- Holds the upright guiding handle of a tapping arm beside its spindle clamp.
- Datum: the handle's axis, at the clamp's mid-height.
- Handle: a tube, 25 mm outside with a 2 mm wall, reaching from 19 below to 141 above. Its height and direction must be adjustable, and the wall must not be pierced because a cable runs inside.
- Clamp: a flat side face 43 mm from the axis, 46 mm high, running from 20 mm behind the axis to 19.5 mm in front of it. In it is a pocket 23.05 wide, 12.05 high and 14 deep, with 3.5 mm corners, centred on the axis.
- An M6 screw comes up through the clamp from below, 50.5 from the axis toward the clamp and 4 to the rear.
- Load: 200 N by hand in any direction, at worst at the tube's top.
- Oily hands and chips. Yearly need: 300.

A hand at the top of the tube puts 200 × 0.141 = 28 N m on the joint with the clamp. A screw alone would let the handle work loose, so a tenon of 23 × 12 mm fills the pocket with 0.05 mm of play and takes the moment. At its root the stress is about 55 MPa, well within 6061-T6. The M6 screw threads into the tenon and only has to keep it in.

A foot 38 mm wide bears on the clamp's face on both sides of the pocket.

The tube is gripped by a ring of 17 mm radius, slit 1.5 mm on the outer side and closed by one M6 bolt. It can be slid and turned, and its wall stays whole.

The bracket is 16 mm thick and milled from flat bar. The slit is cut last, so that the 25 mm bore stays round while it is machined.

CAD program (FreeCAD, mm):

```python
"""Handle bracket."""

import FreeCAD as App
import Part
from FreeCAD import Vector

LEAD_IN = 0.5
CLEARANCE = {3: 3.4, 4: 4.5, 5: 5.5, 6: 6.6, 8: 9}
CLAMP_W = 114
HANDLE_AT = (-20, 100)
HANDLE_D = 25
BRACKET_T, BRACKET_W, BRACKET_RING_R, BRACKET_LUG, BRACKET_SLIT = 16, 22, 17, 28, 1.5
FOOT_W, FOOT_T, BRACKET_FILLET = 38, 8, 4.5
PINCH_SCREW, PINCH_Y = 6, 21
TENON_W = 23
TENON_T = 12
TENON_L = 13.5
TENON_R = 3.5
TENON_SCREW = 6
TENON_SCREW_AT = (-24, 49.5)


def seat(d, depth, lead_in=LEAD_IN):
    """A flat-bottomed fitting bore with its lead-in."""
    points = [(0, 0), (d / 2 + lead_in, 0), (d / 2, -lead_in), (d / 2, -depth), (0, -depth), (0, 0)]
    section = Part.Face(Part.makePolygon([Vector(0, r, z) for r, z in points]))
    return section.revolve(Vector(0, 0, 0), Vector(0, 0, 1), 360)


FOOT_Y = CLAMP_W / 2 - HANDLE_AT[1]


def bracket_body():
    """Round the handle's axis: ring, pinch lug and foot."""
    z = -BRACKET_T / 2
    foot = Part.makeBox(FOOT_W, FOOT_T, BRACKET_T, Vector(-FOOT_W / 2, FOOT_Y, z))
    lug = Part.makeBox(BRACKET_W, BRACKET_LUG - FOOT_Y, BRACKET_T, Vector(-BRACKET_W / 2, FOOT_Y, z))
    ring = Part.makeCylinder(BRACKET_RING_R, BRACKET_T, Vector(0, 0, z))
    ring = ring.rotated(Vector(0, 0, 0), Vector(0, 0, 1), 90)  # seam inside the lug
    body = lug.multiFuse([foot, ring]).removeSplitter()
    corners = [
        e for e in body.Edges
        if abs(e.Length - BRACKET_T) < 1e-3
        and abs(abs(e.CenterOfMass.x) - BRACKET_W / 2) < 1e-3
        and e.CenterOfMass.y < BRACKET_RING_R
    ]
    return body.makeFillet(BRACKET_FILLET, corners)


tenon = Part.makeBox(TENON_W, TENON_L, TENON_T, Vector(-TENON_W / 2, FOOT_Y - TENON_L, -TENON_T / 2))
tenon = tenon.makeFillet(TENON_R, [e for e in tenon.Edges if abs(e.Length - TENON_L) < 1e-3])
tenon = tenon.makeChamfer(LEAD_IN, [e for e in tenon.Edges if e.CenterOfMass.y < FOOT_Y - TENON_L + 1e-3])

bracket = bracket_body().fuse(tenon).removeSplitter()
bracket = bracket.cut(seat(HANDLE_D, BRACKET_T).translated(Vector(0, 0, BRACKET_T / 2)))
bracket = bracket.cut(
    Part.makeBox(BRACKET_SLIT, BRACKET_LUG, BRACKET_T, Vector(-BRACKET_SLIT / 2, 0, -BRACKET_T / 2))
)
bracket = bracket.cut(
    Part.makeCylinder(CLEARANCE[PINCH_SCREW] / 2, BRACKET_W, Vector(-BRACKET_W / 2, PINCH_Y, 0), Vector(1, 0, 0))
)
tenon_screw_at = Vector(TENON_SCREW_AT[0] - HANDLE_AT[0], TENON_SCREW_AT[1] - HANDLE_AT[1], -BRACKET_T / 2)
bracket = bracket.cut(Part.makeCylinder(TENON_SCREW / 2, BRACKET_T, tenon_screw_at))  # tapped

result = bracket
Part.show(result)
```
